In the right wing of a light aeroplane, the aileron servo hangs on a removable cover under the wing, and this piece holds the cover and edges the opening in the thin film underside. Servo, cover and opening are square to the aileron's hinge line, which runs forward as it goes outboard, 4.2° off square to the 3 mm plywood rib beside them. Measured outboard along that line from the rib's face, level with the servo's middle, and fore and aft from that middle, the servo fills 20 to 59 mm by ±24.3 mm, the cover's posts that carry it reach ±25.5 mm, and both must pass straight down; the cover's four 2.2 mm tapping screws stand at 8 and 66 mm by ±21 mm, and the servo's plug comes through a 16 × 10 mm hole in the rib, centred 11 mm above the underside. The pushrod pulls with up to 50 N, 17 mm below the underside, and two are needed a year.

The frame has to pass a 50 N pull, acting below the wing, from four small screws into a rib and a film. It also has to follow the wing's underside. I sinter it from PA12, which takes tapping screws directly and needs no tool.

The opening is 48 × 54 mm, so the servo passes with at least 2 mm to spare and the cover's posts with 1.5 mm. Around it lies a flange 1.5 mm thick, wide enough to bond the film to. A rim 3.5 mm wide and about 11 mm high stiffens the outer edge, and the same wall stands against the rib as its bonding face.

Each screw has a 1.7 mm hole in a boss 7 mm wide that runs out into the rim, so the pull goes into the stiff edge and not into the thin flange. The holes stand square to the cover. The wall at the rib is notched 16 mm wide to let the plug through.

CAD program (FreeCAD, mm):

```python
"""Right servo frame. The origin is on the aileron's hinge line, 61.3 mm along it from the rib's face (56 mm level with the servo's middle), 73.25 mm behind the servo's middle and 11.4 mm above the wing's underside; x runs outboard along the hinge line, y forward, z up."""

import math
import FreeCAD as App
import Part
from FreeCAD import Vector

IRONED = 0.03  # frame below the contour, for the film's adhesive
WING_FOIL = [(100, -6.4, 0), (61, 4.05, 140), (40, 6.4, 160), (20, 6.4, 52), (9, 4.1, 36), (2.6, 1, 12), (0, -1.4, 2.7), (0, -4.8, 2.4), (7, -6.4, 42), (100, -6.4, 0)]  # flat-bottomed, 13% thick
CHORD = 500
AILERON_END_CHORD = 325
OUTER_LENGTH = 2403
AILERON_CHORD = 85
SERVO_MID = 9.25
SERVO_Y = 64
SERVO_ARM = 28
WELL, WELL_AT, WELL_REACH, WELL_RIM = (48, 54), (-19, SERVO_Y + SERVO_MID), 56, 3.5  # the servo's opening; from the rib to the arm; rim of its frame
PLUG_WAY = (16, 10)  # through the rib
COVER = (68, 62)
COVER_SCREWS = (58, 42)
FAR = 1000

taper = (CHORD - AILERON_END_CHORD) / OUTER_LENGTH
(u0, v0, _), (u1, v1, _) = WING_FOIL[:2]
rise = (v1 - v0) / (u0 - u1) / math.cos(math.atan(taper))  # of the top ahead of the trailing edge, square to it
bottom = IRONED - AILERON_CHORD * rise / 2

# The rib stands square to the wing's spar, the frame follows the trailing edge
along = Vector(1, taper, -v0 * taper / 100).normalize()
up = Vector(-along.z, 0, along.x).normalize()
ahead = up.cross(along)
rib_normal = Vector(along.x, ahead.x, up.x)


def outboard(off=0):
    """The space outboard of the rib's face, moved off from it."""
    space = Part.makeBox(FAR, FAR, FAR, Vector(-FAR / 2, -FAR / 2, 0))
    at = Vector(-WELL_REACH, WELL_AT[1], 0) + rib_normal * off
    return space.transformed(App.Placement(at, App.Rotation(Vector(0, 0, 1), rib_normal)).toMatrix())


def boss(x, y, side):
    """Round a screw, running out into the rim on the given side."""
    r = 3.5
    run = Vector(0, side * (COVER[1] - COVER_SCREWS[1]), 0)
    a, b = Vector(x - r, y, -SERVO_ARM), Vector(x + r, y, -SERVO_ARM)
    arc = Part.Arc(a, Vector(x, y - side * r, -SERVO_ARM), b).toShape()
    sides = Part.makePolygon([b, b + run, a + run, a])
    return Part.Face(Part.Wire([arc] + sides.Edges)).extrude(Vector(0, 0, 2 * SERVO_ARM))


screws = [(WELL_AT[0] + i * COVER_SCREWS[0] / 2, WELL_AT[1] + j * COVER_SCREWS[1] / 2, j) for i in (-1, 1) for j in (-1, 1)]
end = WELL_AT[0] + COVER[0] / 2 + 1
width = COVER[1] + 4
rim = WELL_RIM

pocket = Part.makeBox(2 * WELL[0], width - 2 * rim, SERVO_ARM, Vector(end - rim - 2 * WELL[0], WELL_AT[1] - width / 2 + rim, bottom + 1.5))
for x, y, side in screws:
    pocket = pocket.cut(boss(x, y, side))  # the screws' bosses run out into the rim
pocket = pocket.common(outboard(rim))

well = Part.makeBox(WELL[0], WELL[1], 2 * SERVO_ARM, Vector(WELL_AT[0] - WELL[0] / 2, WELL_AT[1] - WELL[1] / 2, -SERVO_ARM))
well = well.makeFillet(2, [e for e in well.Edges if e.BoundBox.ZLength > SERVO_ARM])

frame = Part.makeBox(2 * WELL[0], width, -bottom, Vector(end - 2 * WELL[0], WELL_AT[1] - width / 2, bottom))
frame = frame.common(outboard())
frame = frame.cut(well)
frame = frame.cut(pocket)
frame = frame.cut(Part.makeBox(WELL[0], PLUG_WAY[0], FAR, Vector(-WELL_REACH - WELL[0] / 2, WELL_AT[1] - PLUG_WAY[0] / 2, -PLUG_WAY[1] / 2)))
for x, y, _ in screws:
    frame = frame.cut(Part.makeCylinder(0.85, 2 * SERVO_ARM, Vector(x, y, -SERVO_ARM)))

result = frame.removeSplitter()
Part.show(result)
```
